- Stops stones and twigs before they reach the cooling fan's filter in a robot's nose.
- Heights from the ground, widths from the middle plane.
- It is held on two hexagon posts, 10 mm across flats, with M6 threads at ±86 mm and 157 mm high. The filter begins 35 mm behind their ends. It is 120 mm square, from 143 to 263 mm high, and held by four M4 screws 105 mm apart.
- The opening to guard lies in front: from the bumper's notch at 155 mm up to a panel's lower edge at 202 mm. Beyond the notch, which ends at ±72 mm, it begins at 168 mm and runs on to ±112 mm, where the panel's edge has dropped to 179 mm. The panel's back is 19.5 mm in front of the posts' ends.
- Room: two bumper stays at ±97 mm, and the bumper's plate below at 138.5 mm.
- Air: about 110 m³/h must get through.
- It is exposed to spray, mud and the odd kick.
- 150 a year.

The posts allow a plain flat plate, so this is 1.5 mm DC01 steel, cut by laser and powder coated. Steel takes a kick better than a plastic mesh, and the 34 mm between it and the filter's mesh leaves room to give.

It measures 192 × 65 mm, from 140 to 205 mm high. That clears the stays by 1 mm. Its top is 3 mm higher than the panel's edge, but 18 mm behind the panel, and the opening runs 16 mm past each of its ends. So the plate doesn't do its job alone: stones up to 18 mm thick can get over it, and others round its ends. The filter's designer is therefore asked for a mesh across the filter's whole front, which stops them there: woven stainless steel, 120 × 120 mm, with 3 mm openings and 0.6 mm wire, under the filter's four screws. It is 69% open and 1.2 mm thick. The screws can stay 40 mm long: after mesh, filter (10 mm) and fan (25 mm), 3.8 mm are left for the thread in the hull's 4 mm front plate. The mesh is a piece of its own, so the model below shows only the plate.

Twenty-four upright slots, 3 × 53 mm, let nothing thicker than 3 mm through them and let mud run down. Together they open 3,816 mm², so 110 m³/h passes at 8 m/s if all of it comes this way. The bars between them are 3 mm too, apart from one of 9 mm in the middle. The slots stop at 73.5 mm, which leaves solid sheet under the two M6 screws.

The part in CadQuery (millimetres):

```python
"""Grille, drawn lying flat: x runs across from the middle plane, y is the height from the ground, and z points forward from the posts' ends."""

import cadquery as cq

SKIN = 1.5
CLEAR = {3: 3.4, 4: 4.5, 5: 5.5, 6: 6.6, 8: 9, 10: 11}
GRILLE_X = 96
GRILLE_Z = (140, 205)
GRILLE_SCREWS = ((-86, 157), (86, 157))

middle = sum(GRILLE_Z) / 2

grille = (
    cq.Workplane("XY", origin=(0, middle, 0))
    .rect(2 * GRILLE_X, GRILLE_Z[1] - GRILLE_Z[0])
    .extrude(SKIN)
    .edges("|Z")
    .fillet(4)
)

for x in (39, -39):
    slots = (
        cq.Workplane("XY", origin=(x, middle, 0))
        .rarray(6, 1, 12, 1)
        .rect(3, 53)
        .extrude(SKIN)
    )
    grille = grille.cut(slots)

screws = (
    cq.Workplane("XY")
    .pushPoints(GRILLE_SCREWS)
    .circle(CLEAR[6] / 2)
    .extrude(SKIN)
)
grille = grille.cut(screws)

result = grille
```
